A gas-piloted valve needs a lid on its 42 mm square bonnet; with three valves in a machine, 600 a year. From the bonnet's top face, the 32 mm bore holds a piston whose crown lies 5 mm down when the valve is shut. The piston must lift 2 mm and stop. A return spring of 16 mm outside diameter stands in the piston, its lower end 10 mm down, and must be held to 16 mm long; it pushes with 84 N shut and 100 N open. Pilot gas and line pressure together lift the piston with up to 228 N. Four M4 screws on a 32 mm square clamp lid and bonnet to the valve block. The air above the piston must be free to escape, and pure water may drip nearby.

The lid does three jobs: it stops the piston, seats the spring and vents. I mill it from PVDF bar, which neither corrodes nor sheds anything into the water area. No mould is needed.

The plate is 42 × 42 × 8 mm with four 4.5 mm holes. A 31.8 mm spigot reaches 3 mm into the bore, and 5 − 3 leaves the 2 mm lift. The piston lands on the spigot's ring with 228 − 100 = 128 N, over about 570 mm², only 0.22 MPa.

The spring must end 6 mm above the bonnet, so a 17 mm pocket runs through the spigot and 6 mm into the plate. The remaining 2 mm roof carries 100 N, a shear of 100 / (π × 17 × 2) = 0.9 MPa. A 2 mm hole through it lets the air out as the piston rises.

CAD program (build123d, mm):

```python
"""Valve cap. Its spigot stops the piston."""

from build123d import *

VALVE_LIFT = 2
BONNET_W = 42
BONNET_H = 26
VALVE_CAP_T = 8
BONNET_SCREW = 16
PISTON_D = 32
PISTON_Z = (13, 21)
SPRING_D = 16
SPRING_Z = (16, 32)
UP = (Align.CENTER, Align.CENTER, Align.MIN)
DOWN = (Align.CENTER, Align.CENTER, Align.MAX)
Z = Vector(0, 0, 1)
SIDES = (-1, 1)


def facing(point, axis, x_dir=None):
    """A place whose z points along axis."""
    return Plane(origin=point, z_dir=axis, x_dir=x_dir).location


def drill(d, depth, along, *mouths):
    with Locations(*[facing(m, along) for m in mouths]):
        Cylinder(d / 2, depth, align=UP, mode=Mode.SUBTRACT)


def rounded(width, height, radius, at=(0, 0), plane=Plane.XY):
    with BuildSketch(plane, mode=Mode.PRIVATE) as sketch:
        with Locations(at):
            RectangleRounded(width, height, radius)
    return sketch.sketch


BONNET_SCREWS = [(a * BONNET_SCREW, b * BONNET_SCREW) for a in SIDES for b in SIDES]

spigot = BONNET_H - PISTON_Z[1] - VALVE_LIFT
with BuildPart() as cap:
    extrude(rounded(BONNET_W, BONNET_W, 4), VALVE_CAP_T)
    Cylinder(PISTON_D / 2 - 0.1, spigot, align=DOWN)
    drill(SPRING_D + 1, spigot + SPRING_Z[1] - BONNET_H, Z, (0, 0, -spigot))
    drill(2, VALVE_CAP_T, Z, (0, 0, 0))  # vent
    drill(4.5, VALVE_CAP_T, Z, *[(x, y, 0) for x, y in BONNET_SCREWS])

result = cap.part
```
